A hinged collar grips a 38.1 mm drum rack tube, and we need its moving half. Take the hinge pin's axis as the datum, with the tube's axis 28 mm from it; the plane through both is the middle of the collar.

The pin is 6 mm. It runs through two fixed lugs of 7 mm radius, 22 mm apart. The fixed half is 41.1 mm wide along the tube where it meets the arm, and its lip stops 2 mm short of the middle plane. An M8 bolt crosses that plane 56 mm from the pin and must swing in and out sideways, over the free end. Its 15 mm washer bears 13.5 mm outside the plane with up to 4.2 kN, and must not slide off while tight. When the arm has opened 52°, it should stop against a fixed face 4.5 mm behind the pin.

Stage use, with sweat and knocks. 20,000 a year from a die-casting shop that drills but does not mill.

The arm must hug the tube, turn between the lugs and let the bolt go without its nut coming off. Die-cast A380 aluminium gives that shape without a slide; only the hinge hole, 6.2 mm, is drilled. Powder coat protects it.

The body is 41 mm wide, just inside the fixed half. Its bore has a radius of 19.2 mm and bears right up to the lip, which also stops 2 mm short of the middle plane, so a 4 mm gap is left to close. A 21.2 mm knuckle has 0.4 mm of play at each lug, and an 8 mm relief round the pin clears their 7 mm radius.

The free end is a fork, 9 mm wide at the washer. The washer's flat is 15.2 mm across and sunk into the sloping back, so the washer must climb before the bolt can slip out. A heel beyond the pin makes the stop. Pockets behind the lugs and in the fork thin the heavy ends for casting.

The part in CadQuery (millimetres):

```python
"""Arm."""

from math import asin, cos, degrees, radians, sin, tan
import cadquery as cq

DRAFT, SLOT_DRAFT, CORE_DRAFT, SEAT_DRAFT = 1, 1.5, 2, 5
EDGE_R = 0.6
POCKET_R = 1.2
BORE_R = 19.2  # takes the standard 38.1 mm (1.5 inch) rack tube after coating
BORE_Y = 8
LIP_GAP = 4
HINGE_Y = -20
LUG_R = 7
LIP_Y = 43.5
LUG_ROOT_R = 2
SWING_Y = 36
ARM_H, BACK_X, BACK_R = 41, -25, 23
KNUCKLE_H, KNUCKLE_L = 21.2, 10
RELIEF_R, RELIEF_ARC, TOE_X = 8, 85, -3.5
HEEL_X, HEEL_Y, HEEL_T, HEEL_LAND = -5, -10.5, 7, 2
FORK_T, FORK_SLOT, FORK_SEAT = 11, 9, 11.5
BLOCK_L = 60
JAW_T = 11
SEAT_D = 15.2
SEAT_R = 2
KNUCKLE_POCKETS = [(-13, 1.5, 0, 8, 5), (0, 6.5, 0, 4, 6.5)]  # the second cuts back the thin lip of the first
ARM_POCKETS = [(x, y, z, 7, 5.5) for x, y in ((-13.5, 3.5), (-10, 54)) for z in (14, -14)]  # behind the lugs and in the fork
COLLAR_PIN_D = 6
PIN_PLAY = 0.2
SLOPE = tan(radians(DRAFT))
REACH = BORE_Y - HINGE_Y
WRAP = degrees(asin((BORE_R + LUG_R) / REACH))  # beyond this angle each half bore runs out straight, tangent to the hinge
LIP_WRAP = 90 - degrees(asin(LIP_GAP / 2 / BORE_R))  # on the bolt's side it bears on the tube right up to the lip
SEAT_X, SEAT_Y = -LIP_GAP / 2 - FORK_SEAT, SWING_Y - HINGE_Y
COLLAR_HOLE = COLLAR_PIN_D + PIN_PLAY


def polar(radius, angle, y=0):
    """The point at an angle on a circle about (0, y)."""
    return radius * cos(radians(angle)), y + radius * sin(radians(angle))


def slab(high, taper):
    """The room between two drafted sides, which is as high as given at x = 0 and narrows towards +x."""
    rise = -BACK_X * tan(radians(taper))
    wide, narrow = high / 2 + rise, high / 2 - rise
    return (
        cq.Workplane("XZ")
        .polyline([(BACK_X, -wide), (-BACK_X, -narrow), (-BACK_X, narrow), (BACK_X, wide)])
        .close()
        .extrude(2 * BLOCK_L, both=True)
    )


def pocket(floor, wide, high):
    """The room of a core, which widens from its floor the way that it is drawn out."""
    grow = BLOCK_L * tan(radians(CORE_DRAFT))
    return (
        cq.Workplane("ZX", origin=tuple(floor))
        .wedge(high, BLOCK_L, wide, -grow, -grow, high + grow, wide + grow, centered=(True, False, True))
        .edges()
        .fillet(POCKET_R)
    )


def fork_seat():
    """The room of a sunk seat, which keeps a tightened bolt from slipping out of its slot."""
    corner = SEAT_D / 2 + SEAT_R * tan(radians(45 - SEAT_DRAFT / 2))
    room = cq.Solid.makeCone(
        corner,
        corner + JAW_T * tan(radians(SEAT_DRAFT)),
        JAW_T,
        cq.Vector(SEAT_X, SEAT_Y, 0),
        cq.Vector(-1, 0, 0),
    )
    return cq.Workplane(obj=room).faces(">X").edges().fillet(SEAT_R)


drilled = True

lip, tip = -LIP_GAP / 2, LIP_Y - HINGE_Y
bore_end = polar(BORE_R, 180 + WRAP, REACH)
relief_start = 90 + degrees(asin(-TOE_X / RELIEF_R))
arm = (
    cq.Workplane("XY")
    .moveTo(*polar(BORE_R, 180 - LIP_WRAP, REACH))
    .threePointArc(polar(BORE_R, 180 + (WRAP - LIP_WRAP) / 2, REACH), bore_end)
    .lineTo(TOE_X, bore_end[1] + (TOE_X - bore_end[0]) * tan(radians(WRAP - 90)))
    .lineTo(*polar(RELIEF_R, relief_start))
    .threePointArc(polar(RELIEF_R, relief_start + RELIEF_ARC / 2), polar(RELIEF_R, relief_start + RELIEF_ARC))
    .lineTo(HEEL_X, HEEL_Y + HEEL_LAND)
    .lineTo(HEEL_X, HEEL_Y)
    .lineTo(HEEL_X - HEEL_T, HEEL_Y - HEEL_T * SLOPE)
    .lineTo(BACK_X, REACH)
    .lineTo(lip - FORK_T, tip)
    .lineTo(lip, tip - FORK_T * SLOPE)
    .close()
    .extrude(ARM_H, both=True)
    .edges("|Z")
    .edges("<X")
    .fillet(BACK_R)
    .intersect(slab(ARM_H, DRAFT))
    .edges()
    .fillet(EDGE_R)
)

knuckle = (
    cq.Workplane("XY")
    .moveTo(*polar(LUG_R, CORE_DRAFT - 90))
    .move(*polar(-KNUCKLE_L, CORE_DRAFT))
    .polarLine(KNUCKLE_L, CORE_DRAFT)
    .threePointArc(polar(LUG_R, (CORE_DRAFT - 90 + WRAP) / 2), polar(LUG_R, WRAP))
    .polarLine(KNUCKLE_L, WRAP + 90)
    .close()
    .extrude(ARM_H, both=True)
    .intersect(slab(KNUCKLE_H, SLOT_DRAFT))
    .edges(">X")
    .fillet(LUG_ROOT_R)
)
arm = arm.union(knuckle)

# fork for the collar bolt
slot_w = FORK_SLOT - 2 * SEAT_X * tan(radians(SLOT_DRAFT))
fork = (
    cq.Workplane("ZY", origin=(0, tip, 0))
    .slot2D(2 * (tip - SEAT_Y) + slot_w, slot_w, 90)
    .extrude(-BACK_X, taper=SLOT_DRAFT)
)
arm = arm.cut(fork).cut(fork_seat())

for *floor, wide, high in KNUCKLE_POCKETS + ARM_POCKETS:
    arm = arm.cut(pocket(floor, wide, high))

if drilled:
    arm = arm.cut(cq.Workplane("XY").circle(COLLAR_HOLE / 2).extrude(ARM_H, both=True))

result = arm
```
